This part sets a stepper pipette's dose. It hides a pawl from a rack, then releases it for its last 1, 2, 3, 4 or 5 mm. Heights are from the shelf it turns on, radii from its shaft.

The shaft is 4.5 mm square, one corner cut by 1.4 mm; its clip, about 7 mm across and 0.6 mm thick, lies on the shelf. A spring 8.3 mm outside stands at 4.8 mm and presses with 9 N. The pawl is 3 mm wide, and its tip ends at 3.8 mm, when its carrier must land at 13.6 mm. The rack's 1 mm teeth start at 10.7 mm radius. The body's bore around the part is 20.9 mm wide at the shelf and meets it in a 1.2 mm fillet.

Past the rack's end, the pawl swings 7° further. Wings on its foot, 7.6 mm across, then move out from 7.85 mm radius and must be blocked. Pushes reach 50 N. Settings are 72° apart, with 7.5° of play. 10,000 a year.

The dose depends on the height between the pawl's release and the end of its stroke, so I put both on one part: an acetal cup with five windows, whose rim stops the carrier. One piece of steel moulds all five.

The cup is 20.4 mm across and clears the rack by 0.5 mm. The windows' tops rise in 1 mm steps, from 6.75 to 10.75 mm. They let the pawl out about half a tooth early, so a small height error does not change the count of teeth. Each is 5.8 mm wide at the pawl's tip, which leaves 1.4 mm a side; 7.5° of play at the wall is 1.3 mm.

Beside each window a ledge reaches in to 8.4 mm radius and catches the wings. At 50 N they bear on about 1.25 mm², or 40 MPa on average; the foot lands edge first, so this is to be tested.

Five ribs centre the spring.

The model, in CadQuery:

```python
"""Dose cam."""

from math import radians, tan
import cadquery as cq

DRAFT = 0.6
SETTINGS, CLICK = 5, 72
PITCH = 1
STROKE = 8.5
RESERVE = 0.5  # the rack's travel left after the last dose
SHELF_TOP = 98.7
SQUARE = 4.5
KEY_CORNER = 1.4
CAM_R, CAM_BORE_R, CAM_WINDOW, CAM_HUB_TOP, CAM_LEAD, CAM_LEDGE_R, CAM_LEDGE, CAM_CHAMFER = 10.2, 9.2, 5.8, 103.5, 1.95, 8.4, 0.15, 1
PAWL_TIP = (4.35, -12.3)
CARRIER_ROOF = 2
CARRIER_DROP = 4.2
CARRIER_HEIGHT = 8.7
RETURN_SPRING = dict(wire=0.7, outer=8.3, active_coils=10, free_length=35, fitted_length=24)
NEST_PLAY, NEST_HEIGHT, NEST_LEAD, NEST_RIB = 0.1, 1.1, 0.7, (2.1, 1.2)
TOP_TOOTH_Z = 102


def lean(length, angle=DRAFT):
    return length * tan(radians(angle))


STROKE_END = TOP_TOOTH_Z + RESERVE  # of the pawl's tip
PAWL_Z = STROKE_END - PAWL_TIP[1] + STROKE
CARRIER_TOP = PAWL_Z + CARRIER_DROP + CARRIER_ROOF
CAM_TOP = CARRIER_TOP - CARRIER_HEIGHT - STROKE
NEST_R = RETURN_SPRING["outer"] / 2 + NEST_PLAY


def keyed_square(size):
    """The shaft's section; its one cut corner keeps dial and dose cam in phase."""
    h = size / 2
    return cq.Workplane("XY").polyline([(-h, -h), (h, -h), (h, h - KEY_CORNER), (h - KEY_CORNER, h), (-h, h)]).close()


def cam_window(n):
    """Each is one tooth higher than the last, so the pawl comes out one tooth earlier; its lintel is bevelled toward the rack."""
    lintel, inner, bevel = STROKE_END + (n + 1) * PITCH + CAM_LEAD - SHELF_TOP, CAM_LEDGE_R - 1.2, CAM_R - 0.4
    prism = (
        cq.Workplane("XZ")
        .polyline([(inner, 0), (bevel + 2, 0), (bevel + 2, lintel + 2), (bevel + 1, lintel + 2), (bevel, lintel), (inner + lean(lintel, 3), lintel)])
        .close()
        .extrude(CAM_WINDOW, both=True)
    )
    height = lintel + 2
    bottom = CAM_WINDOW / 2 + lean(lintel - CAM_LEAD, 3)
    upper = bottom - lean(height, 3)
    opening = (
        cq.Workplane("YZ")
        .polyline([(-bottom, 0), (bottom, 0), (upper, height), (-upper, height)])
        .close()
        .extrude(2 * CAM_R)
    )
    return prism.intersect(opening).rotate((0, 0, 0), (0, 0, 1), -n * CLICK)


top, hub, floor = CAM_TOP - SHELF_TOP, CAM_HUB_TOP - SHELF_TOP, 2.2
foot = CAM_R - lean(top - CAM_CHAMFER)  # chamfered clear of the shelf's fillet

# the carrier lands on its rim, which keeps the stroke's end in step with the windows
cam = (
    cq.Workplane("XZ")
    .polyline([
        (0, 0.8), (3.8, 0.8), (3.8, 0), (foot - CAM_CHAMFER, 0), (foot, CAM_CHAMFER), (CAM_R, top), (CAM_BORE_R + 0.3, top),
        (CAM_BORE_R, top - 0.6), (CAM_BORE_R - lean(top - floor), floor), (4.5, floor), (4.3, hub), (0, hub),
    ])
    .close()
    .revolve(360, (0, 0, 0), (0, 1, 0))
)

# ribs with a lead-in centre the return spring, clear of the pawl's heel
ribs = (
    cq.Workplane("XY", origin=(0, 0, floor))
    .polarArray(NEST_R, CLICK / 2, 360, SETTINGS)
    .slot2D(*NEST_RIB)
    .extrude(hub + NEST_HEIGHT - floor, taper=DRAFT)
)
nest = (
    cq.Workplane("XZ", origin=(0, 0, hub))
    .polyline([(0, 0), (NEST_R, 0), (NEST_R + lean(0.4), 0.4), (NEST_R + NEST_LEAD, NEST_HEIGHT), (0, NEST_HEIGHT)])
    .close()
    .revolve(360, (0, 0, 0), (0, 1, 0))
)
cam = cam.union(ribs).cut(nest)

for n in range(SETTINGS):  # a ledge beside each window, for the pawl's wings
    ledge = STROKE_END + (n + 1) * PITCH + CAM_LEDGE - SHELF_TOP
    cam = cam.union(
        cq.Workplane("XZ")
        .polyline([(CAM_LEDGE_R - lean(ledge - 1), 1), (CAM_R - 0.5, 1), (CAM_R - 0.5, ledge), (CAM_LEDGE_R, ledge)])
        .close()
        .revolve(CLICK, (0, 0, 0), (0, 1, 0))
        .rotate((0, 0, 0), (0, 0, 1), -(n + 0.5) * CLICK)
    )

for n in range(SETTINGS):
    cam = cam.cut(cam_window(n))

result = cam.cut(keyed_square(SQUARE + 0.2).extrude(hub, taper=DRAFT))
```
